This is the black face of a small night-vision camera. Lamps of 850 nm shine out through it, yet nobody should see them or the boards behind. Datum: the head's centre, z along the lens, y up.

It lies in a recess of a 57 mm ball. The recess floor is a sphere of 27.7 mm radius. Its outline, seen from the side, is 22.9 mm high about y = −1, starts at z = 11.85 and has 6.65 mm corners. The floor is only a ledge round the edge: within it the shell is open, 19.6 mm high about y = −1, from z = 13.5, with 5 mm corners. The face may stand up to 1.5 mm proud of the ball.

A fixed black neck, 15 mm across, comes through at (0, −1); behind z = 27.1 it widens at 45 degrees. The shell offers four inward barbs, 1.2 mm thick, at y = 5 and −7, with noses at x = ±19.25, z = 8.7 to 9.0.

The face carries no load, but comes off for repairs and goes back on. 60,000 a year.

Polycarbonate can be tinted black to the eye and still pass 850 nm, and it bends without cracking, so the face and its springs can be one piece. A polished cavity keeps the surface clear for the lamps.

The face is an even 1.8 mm thick on the recess floor, which puts it 1 mm proud of the ball. It keeps 0.15 mm from the recess all round. The hole for the neck is 15.3 mm and opens inward as a cone, so the neck finds its own way in.

Four tabs, 4.2 mm wide and 1 mm thick at the tip, reach back to z = 7. Each has an eye of 2 x 2.4 mm that drops over a barb. The tab's outer face is at x = 19.7, so it must bend 0.45 mm to pass the nose. Over about 10 mm of free length that strains it by less than 1 %, which it can repeat at each repair. The eyes lie across the pull, so the mould needs a slide at each end.

The part in build123d (millimetres):

```python
"""Visor. Black to the eye and clear to infrared. It snaps on by four tabs, and carries nothing."""

import math
from build123d import *

DRAFT = 0.6
PLAY = 0.15  # a side, between mouldings and where glue goes
HEAD_R = 28.5
EYE_Y = -1  # lens and visor lie a little under the middle
EAR_SPAN = 70
VISOR_H, VISOR_END_Z, VISOR_CORNER, VISOR_PROUD, VISOR_EDGE = 22.6, 12, 6.5, 1, 0.5
VISOR_T = 1.8
VISOR_R = HEAD_R + VISOR_PROUD
LEDGE_R = VISOR_R - VISOR_T
TAB_X, TAB_Y, TAB_Z, TAB_W, TAB_T, TAB_BAR, TAB_EYE = 19.2, 6, 7, 4.2, 1, 1.4, (2, 2.4)  # snap tabs
TABS_AT = [(i * TAB_X, EYE_Y + j * TAB_Y) for i in (-1, 1) for j in (-1, 1)]
BEZEL_D = 15
NECK_Z = 27.1
BEZEL_T = 1.05
SEAL_D = 15
LAMP_Z = 16.8
FAR = 100


def visor_band(inset=0.0):
    """The visor's outline as seen from the side, drawn across the whole head."""
    with BuildPart() as band:
        with BuildSketch(Plane.YZ):
            with Locations((EYE_Y, VISOR_END_Z + inset)):
                RectangleRounded(VISOR_H - 2 * inset, HEAD_R, VISOR_CORNER - inset, align=(Align.CENTER, Align.MIN))
        extrude(amount=EAR_SPAN, both=True)
    return band.part


def bezel_body(play=0.0):
    """A tube from the lamp board, a cone that leads the visor on, and a neck through the visor."""
    neck, tube, slope = BEZEL_D / 2 + play, SEAL_D / 2 + PLAY + BEZEL_T + play, math.tan(math.radians(DRAFT))
    shoulder = NECK_Z + play - (tube - neck)
    with BuildPart() as body:
        with BuildSketch(Plane.XZ):
            Polygon((0, LAMP_Z), (tube + slope * (shoulder - LAMP_Z), LAMP_Z), (tube, shoulder), (neck, NECK_Z + play), (neck, VISOR_R + 1), (0, VISOR_R + 1), align=None)
        revolve(axis=Axis.Z)
    return body.part


def tab_eyes():
    """The openings in the visor's tabs, drawn across the whole head."""
    with BuildPart() as eyes:
        with BuildSketch(Plane.YZ):
            with Locations((EYE_Y, TAB_Z + TAB_BAR + TAB_EYE[1] / 2)):
                with GridLocations(2 * TAB_Y, 0, 2, 1):
                    RectangleRounded(*TAB_EYE, 0.3)
        extrude(amount=FAR, both=True)
    return eyes.part


with BuildPart() as tabs:
    with BuildSketch(Plane.XY.offset(TAB_Z)):
        with Locations(*TABS_AT):
            Rectangle(TAB_T, TAB_W)
    extrude(amount=HEAD_R, taper=-DRAFT)
    chamfer(tabs.edges().group_by(Axis.Z)[0].filter_by(Axis.Y), 0.25)
    add(tab_eyes(), mode=Mode.SUBTRACT)
    Sphere(LEDGE_R + VISOR_T / 4, rotation=(90, 0, -90), mode=Mode.INTERSECT)
with BuildPart() as visor:
    Sphere(VISOR_R, rotation=(90, 0, -90))
    add(visor_band(), mode=Mode.INTERSECT)
    fillet(visor.faces().filter_by(GeomType.SPHERE).edges(), VISOR_EDGE)
    Sphere(LEDGE_R, rotation=(90, 0, -90), mode=Mode.SUBTRACT)
    add(tabs.part)
    with Locations((0, EYE_Y)):
        add(bezel_body(PLAY), mode=Mode.SUBTRACT)

result = visor.part
```
